From inside a room, people lock and unlock a glass door with this knob, turning it with up to 1.5 Nm and, if a wrong key is stuck outside, first pulling it 2.4 mm against about 6 N. It goes on the end of a brass spindle, 7.95 mm in diameter and 7.5 mm long there, with a flat 3 mm from its axis over that whole length; the lock cylinder ends 3 mm behind the knob's seat, and the knob may stand at most 21 mm out from the seat. Fitters must be able to take it off with a hex key, as the lock's cover comes off over the spindle; 30,000 a year, handled daily indoors.

Fingers need something to grip for both turning and pulling, so a flat wing rises from a round hub. The wing is 30 mm wide, so 1.5 Nm takes 50 N at each edge; it is 5 mm thick and 18 mm high, inside the 21 mm allowed.

The shape is cast in zinc and nickel plated. The hub tapers 6 degrees and the wing 2, so both leave the die, and the outer edges are rounded for the hand. The rim at the seat, where the die parts, leaves the die sharp, and fingers meet it at the wing's ends: it is tumbled to a radius of about 0.3 mm before plating.

The hub is 17 mm across and 10.5 mm high. Its socket is a D, 8.5 mm round and 8 mm deep, whose flat carries the torque. With 1 degree of draft it still clears the spindle at its floor, so it can be cast to size.

An M4 hole, tapped through the side of the hub 4 mm from the seat, takes a grub screw that presses on the spindle's flat. That screw takes up the socket's play, holds against the pull and comes out with a hex key.

CAD program (FreeCAD, mm):

```python
"""Thumbturn."""

import math

import FreeCAD as App
import Part
from FreeCAD import Vector

STEM_BORE = 8
STUB_L = 7.5
FLAT_X = 3
HUB_D, HUB_H, WING_T, WING_W, WING_H, KNOB_SCREW_Z = 17, 10.5, 5, 30, 18, 4


def top_edges(shape):
    return max(shape.Faces, key=lambda f: f.CenterOfMass.z).Edges


def bottom_edges(shape):
    return min(shape.Faces, key=lambda f: f.CenterOfMass.z).Edges


def thumbturn_skin():
    hub_top_r = HUB_D / 2 - HUB_H * math.tan(math.radians(6))
    hub = Part.makeCone(HUB_D / 2, hub_top_r, HUB_H)
    hub = hub.makeFillet(2, top_edges(hub))
    # turn the seam to +Y, where the wing swallows it
    hub = hub.rotated(Vector(0, 0, 0), Vector(0, 0, 1), 90)

    r = WING_T / 2
    top_r = r - WING_H * math.tan(math.radians(2))
    y = (WING_W - WING_T) / 2
    web = Part.Face(
        Part.makePolygon(
            [
                Vector(-r, -y, 0),
                Vector(r, -y, 0),
                Vector(top_r, -y, WING_H),
                Vector(-top_r, -y, WING_H),
                Vector(-r, -y, 0),
            ]
        )
    ).extrude(Vector(0, 2 * y, 0))
    end = Part.makeCone(r, top_r, WING_H, Vector(0, y, 0), Vector(0, 0, 1), 180)
    other_end = end.rotated(Vector(0, 0, 0), Vector(0, 0, 1), 180)
    wing = web.multiFuse([end, other_end]).removeSplitter()

    # edges where the wing's flat sides meet the hub
    junction = App.BoundBox(
        -WING_T / 2 - 0.5, -HUB_D / 2 - 0.5, -1,
        WING_T / 2 + 0.5, HUB_D / 2 + 0.5, HUB_H + 0.5,
    )
    knob = hub.fuse(wing).removeSplitter()
    knob = knob.makeFillet(
        0.5, [e for e in knob.Edges if junction.isInside(e.BoundBox)]
    )
    knob = knob.makeFillet(1.5, top_edges(knob))
    # the rim at the seat is cast sharp, then tumbled before plating
    return knob.makeFillet(0.3, bottom_edges(knob))


def thumbturn_casting():
    # socket for the spindle's flatted stub
    r = STEM_BORE / 2 + 0.25
    x = FLAT_X + 0.2
    h = STUB_L + 0.5
    draft = h * math.tan(math.radians(1))
    flat = Part.Face(
        Part.makePolygon(
            [
                Vector(-2 * r, -2 * r, 0),
                Vector(x, -2 * r, 0),
                Vector(x - draft, -2 * r, h),
                Vector(-2 * r, -2 * r, h),
                Vector(-2 * r, -2 * r, 0),
            ]
        )
    ).extrude(Vector(0, 4 * r, 0))
    socket = Part.makeCone(r, r - draft, h).common(flat)
    socket = socket.makeFillet(0.4, top_edges(socket))
    return thumbturn_skin().cut(socket)


screw_hole = Part.makeCylinder(  # M4
    2, HUB_D, Vector(0, 0, KNOB_SCREW_Z), Vector(1, 0, 0)
)

result = thumbturn_casting().cut(screw_hole)
Part.show(result)
```
